A gas spring holds up the opened rear cover of a laser cutter. This piece holds the spring's lower end in the corner between a horizontal deck and the upright rear panel. The datum is that inside corner.

- Spring pivot: 38 mm above the deck and 33.5 mm in front of the panel, its axis parallel to both.
- An M6 screw through a bush carries the spring's eye, centred 12.2 mm from the anchor's face. About 6 mm of thread length is left for the anchor.
- Spring force: 150 N, always downward and toward the panel as the cover swings.
- Deck and panel are 1.5 mm steel, already joined by a weld along the corner.
- One per machine, 200 a year.

The spring always pushes into the corner, so a flat plate standing on the deck and against the rear panel carries the force straight into both. It needs no fold and no loose fasteners beyond the pivot screw.

I cut it by laser from 6 mm S235. That thickness uses all the thread the M6 screw offers. The eye's centre lies 15.2 mm from the plate's middle, so 150 N bends it with 2.3 N m. Across the 49.5 mm of foot that the rounded corner leaves on the deck, this is only about 8 MPa.

The plate stands 53 mm high, leaving 15 mm above the pivot's centre. Its corner at deck and panel is rounded by 4 mm to clear the weld there. The upper front corner has a 12 mm radius, because hands pass it when the cover is open. The hole is tapped before the anchor is welded in.

The model, in CadQuery:

```python
"""Strut anchor.

Drawn in the cabinet's coordinates: y from its front, z from the ground.
The inside corner of deck and rear panel lies at y = BACK, z = DECK.
"""

import cadquery as cq

DEPTH = 1070
WALL = 1.5
BACK = DEPTH - WALL
DECK = 742
COVER_STRUT_FOOT = (1035, 780)
LUG_T = 6

y, z = COVER_STRUT_FOOT
anchor = (
    cq.Workplane("YZ")
    .polyline([(y - 20, DECK), (BACK, DECK), (BACK, z + 15), (y - 15, z + 15)])
    .close()
    .moveTo(y, z)
    .circle(6 / 2)
    .extrude(LUG_T)
    .edges(cq.selectors.NearestToPointSelector((LUG_T / 2, BACK, DECK)))
    .fillet(4)
    .edges(cq.selectors.NearestToPointSelector((LUG_T / 2, y - 15, z + 15)))
    .fillet(12)
)

result = anchor
```
